A small hopping robot keeps its electronics in an open box, 144 mm square. This part closes the rim and carries what must be reached from above. Datum: centre of the box; x right, y rear; mm.

- M3 screws hold it at (±65, ±65). A carrying handle stands on it, with M3 screws at (±65, ±11.5) that run on into the box.
- Thick battery leads and plugs rise through the middle and must be reachable by hand.
- A snap-in rocker switch sits at (57, 38); its body needs an opening of 12.9 × 19.2.
- A sleeved circuit board lies on top, x −71 to −46, y −50 to −22, under two 2.5 mm cable ties at x −65 and −50.5. A 2.4 mm lead is tied down at (56, −34).
- A strap 16 wide and 1.5 thick passes down at (44, −67.5).
- Dry indoor use, two a year.

Everything this part needs is a hole in a flat plate, so it is laser-cut from 3 mm acrylic. No tool is needed for two a year, and a changed hole costs only a changed drawing.

A window of 92 × 114 mm, with 10 mm corners, lets the leads rise and leaves a frame. The frame is 26 mm wide at the sides, where switch, tied board and handle sit, and 15 mm wide at front and rear. Between the switch's opening and the window 4.5 mm remain.

The handle's screws pass through 3.4 mm holes into the box, so a pull on the handle goes into the box and not through the acrylic. The ties use pairs of the same 3.4 mm holes, one on each side of what they hold. The strap's slot is 22 × 3 mm, which leaves 3 mm at each end of the strap.

The model, in build123d:

```python
"""Lid. A frame: the wiring rises through its window."""

from build123d import *

M3_CLEAR = 3.4
TRAY_W = 144
LID_T, LID_SCREW, LID_WINDOW = 3, 65, (92, 114)
TIE_T = 1
CROSS_X, CROSS_W, CROSS_SLOT_Y, CROSS_SLOT_W = 44, 16, -67.5, 3
HANDLE_SCREW_Y = 11.5
SWITCH_AT = (57, 38)
SWITCH_HOLE = (12.9, 19.2)
COMBINER_AT = (-61, -36)
DATA = 2.4
WRAP_W = 28
WRAP_TIE_X = (-4, 10.5)  # over the board and over its leads
SERVICE_TIE_AT = (56, -34)
SIDES = (-1, 1)


def grid(centre, pitch):
    """The corners of a hole pattern; two points where one pitch is zero."""
    return sorted({(centre[0] + i * pitch[0] / 2, centre[1] + j * pitch[1] / 2) for i in SIDES for j in SIDES})


LID_SCREW_AT = grid((0, 0), (2 * LID_SCREW, 2 * LID_SCREW))
HANDLE_SCREW_AT = grid((0, 0), (2 * LID_SCREW, 2 * HANDLE_SCREW_Y))
WRAP_TIE_AT = [(COMBINER_AT[0] + x, COMBINER_AT[1]) for x in WRAP_TIE_X]
LID_TIE_HOLE_AT = [hole for at in WRAP_TIE_AT for hole in grid(at, (0, WRAP_W + 2 * TIE_T))] + grid(SERVICE_TIE_AT, (0, 2 * DATA + 2 * TIE_T))

with BuildPart() as lid:
    with BuildSketch():
        RectangleRounded(TRAY_W, TRAY_W, 3)
        RectangleRounded(*LID_WINDOW, 10, mode=Mode.SUBTRACT)
        with Locations(*LID_SCREW_AT, *HANDLE_SCREW_AT, *LID_TIE_HOLE_AT):
            Circle(M3_CLEAR / 2, mode=Mode.SUBTRACT)
        with Locations((CROSS_X, CROSS_SLOT_Y)):
            SlotOverall(CROSS_W + 2 * CROSS_SLOT_W, CROSS_SLOT_W, mode=Mode.SUBTRACT)
        with Locations(SWITCH_AT):
            Rectangle(*SWITCH_HOLE, mode=Mode.SUBTRACT)
    extrude(amount=LID_T)

result = lid.part
```
